A rack drawer is pulled out and carried forward by a grip on the front of its folded lid. The same hand works a release bar behind the grip, reaching it from above. Distances are forward of the lid's front edge, from the centre line, and up from the underside of the console's rack ears. The lid's bezel has its top face at 28.9 mm, with screw holes 34.5 forward at 45 each side, and 26 forward at 98 each side. The release bar lies on it up to height 31.5. It reaches 115 out to each side, and its nose, 16 wide, 35 forward. Its finger ridge, 85 long, 3 wide and up to 36.5 high, is centred 16.5 forward and moves 6 mm further, with the whole bar. On each side the bar turns a crank under the grip, centred 131 out and 7 forward, with its screw head up to 36.8. End caps meet the grip along seams that start 155 out at the lid's edge and run inward 1.38 mm per millimetre forward. A fascia below ends at height 18; the rack unit's ceiling is at 43.67, as the ears sit centred in its 44.45. The pull is up to 100 N. 3,000 a year, indoors.

A hollow PC-ABS moulding gives a rounded grip with its screws hidden below. Walls are 2 mm, sides have 1 degree of draft, and the front leans back 9 degrees.

The finger opening reaches 27 mm forward of the lid. The ridge ends its stroke at 24 mm, so it stays clear of the rim, and 16 mm of depth remains as the grip at the rim's lower edge. Under the rim a passage up to height 32 lets the bar run with 0.5 mm to spare. The bar's nose ends its stroke 41 mm forward, 0.3 mm from the inside of the front wall.

Four bosses stand on the bezel and take 3 mm thread-forming screws from below, which share the pull at about 25 N each. Ribs 1.3 mm thick tie them to the walls in front and behind, and start above the bar.

The skirt drops to height 21. It hides the bezel's edge and leaves 3 mm to the fascia. The top curves down toward the front.

The model, in FreeCAD:

```python
"""Handle."""

import math
import FreeCAD as App
import Part
from FreeCAD import Vector

HEIGHT = 42.9
EAR_X = 240.3
SHEET = 1
LID_Z = 27.9
BED = LID_Z + SHEET  # top face of the lid's bezel
WALL, DRAFT, SKIRT_Z, SLOPE, CROWN_R, BROW = 2, 1, 21, 9, 220, 1.2
SEAM, SEAM_SLOPE = 155, 49 / 35.5  # the seams start at the lid's edge and run inward by so much a millimetre
NOSE, NOSE_R = -45, 1070
OPENING, OPENING_NOSE, OPENING_R = [(104, 0), (78, -22)], -27, 610
HANDLE_SCREWS = [(s * x, y) for x, y in ((45, -34.5), (98, -26)) for s in (-1, 1)]
BAR_Z = BED + 0.1
BAR_T = 2.5
BAR_CLEAR = BAR_Z + BAR_T + 0.5  # underside of what the bar runs beneath


def outline(points, z):
    """A closed polygon at height z."""
    corners = [Vector(x, y, z) for x, y in points]
    return Part.makePolygon(corners + corners[:1])


def plate(half, z, t):
    """A flat sheet, symmetric about x = 0, from the points of its right half."""
    points = half + [(-x, y) for x, y in half[::-1]]
    return Part.Face(outline(points, z)).extrude(Vector(0, 0, t))


def trapezoid(x, slope, front, rear, grow=0):
    """Corners of a trapezoid, x wide to either side at y = 0, with all its sides moved outward by grow."""
    x += grow * math.hypot(1, slope)
    front, rear = front - grow, rear + grow
    return [(s * (x + y * slope), y) for s, y in ((-1, front), (1, front), (1, rear), (-1, rear))]


def frustum(foot, top, z, high):
    """A solid with flat sides between two polygons, high apart."""
    faces = [Part.Face(outline(foot, z)), Part.Face(outline(top, z + high))]
    low = [Vector(x, y, z) for x, y in foot]
    up = [Vector(x, y, z + high) for x, y in top]
    for i in range(len(low)):
        faces.append(Part.Face(Part.makePolygon([low[i - 1], low[i], up[i], up[i - 1], low[i - 1]])))
    return Part.Solid(Part.Shell(faces))


def bow(nose, radius, z, taper, inset=0):
    """A face that is an arc in plan, foremost at y = nose, and leans back by taper."""
    high = HEIGHT + 1 - z
    foot = radius - inset
    top = foot - high * math.tan(math.radians(taper))
    return Part.makeCone(foot, top, high, Vector(0, nose + radius, z))


def crown(inset):
    """The top of handle and caps, which falls away from the lid."""
    return Part.makeCylinder(CROWN_R - inset, 2 * EAR_X, Vector(EAR_X, 4, HEIGHT - CROWN_R), Vector(-1, 0, 0))


def bosses(points, z, room, ribs_from):
    """Bosses for 3 mm thread-forming screws, from z up to the skin over the room; ribs tie them to the walls before and behind."""
    solids = []
    spread = 2 * 12 * math.tan(math.radians(0.5))
    for x, y in points:
        sections = []
        for grow, level in ((0, ribs_from), (spread, ribs_from + 12)):
            dx, dy = (1.3 + grow) / 2, (50 + grow) / 2
            corners = [(x - dx, y - dy), (x + dx, y - dy), (x + dx, y + dy), (x - dx, y + dy)]
            sections.append(outline(corners, level))
        rib = Part.makeLoft(sections, True, True)
        seat = Vector(x, y, z)
        boss = rib.fuse(Part.makeCone(2.7, 3, 18, seat))
        boss = boss.cut(Part.makeCone(1.25, 1.1, 18, seat))
        solids.append(boss.common(room))
    return solids


def handle_body(inset=0):
    rear, reach = 10 if inset else 0, 50
    high = HEIGHT + 1 - SKIRT_Z
    (x0, y0), (x1, y1) = OPENING
    flare = (x0 - x1) / (y0 - y1)
    body = frustum(
        trapezoid(SEAM, SEAM_SLOPE, -reach, rear, -inset),
        trapezoid(SEAM, SEAM_SLOPE, -reach, rear, -inset - high * math.tan(math.radians(DRAFT))),
        SKIRT_Z,
        high,
    )
    body = body.common(bow(NOSE, NOSE_R, SKIRT_Z, SLOPE, inset)).common(crown(inset))
    foot = trapezoid(x0, flare, -reach, 20, inset)
    top = trapezoid(x0, flare, -reach, 20, inset + high * math.tan(math.radians(1)))
    opening = Part.makeLoft([outline(foot, SKIRT_Z), outline(top, SKIRT_Z + high)], True, True)
    opening = opening.common(bow(OPENING_NOSE, OPENING_R, SKIRT_Z, -1, -inset))
    body = body.cut(opening)
    # the edge where the top meets the face that looks forward and leans back
    front = min(body.Faces, key=lambda f: f.CenterOfMass.y)
    edge = max(front.Edges, key=lambda e: e.CenterOfMass.z)
    return body.makeFillet(BROW / 2 if inset else BROW, [edge])


def bar_passage():
    """The release bar runs under the rim of the handle's opening."""
    return plate([(OPENING[0][0] + 14, 1), (OPENING[1][0] + 4, OPENING_NOSE - 3)], SKIRT_Z, BAR_CLEAR - SKIRT_Z)


room = handle_body(WALL)
bezel = plate([(SEAM + 5, 1), (SEAM + 5, NOSE)], SKIRT_Z, BED - SKIRT_Z)

result = handle_body().cut(room)
result = result.multiFuse(bosses(HANDLE_SCREWS, BED, room, BAR_CLEAR))
result = result.cut(bow(NOSE, NOSE_R, SKIRT_Z, SLOPE, WALL).common(bezel))  # stands on the bezel
result = result.cut(bar_passage()).removeSplitter()
Part.show(result)
```
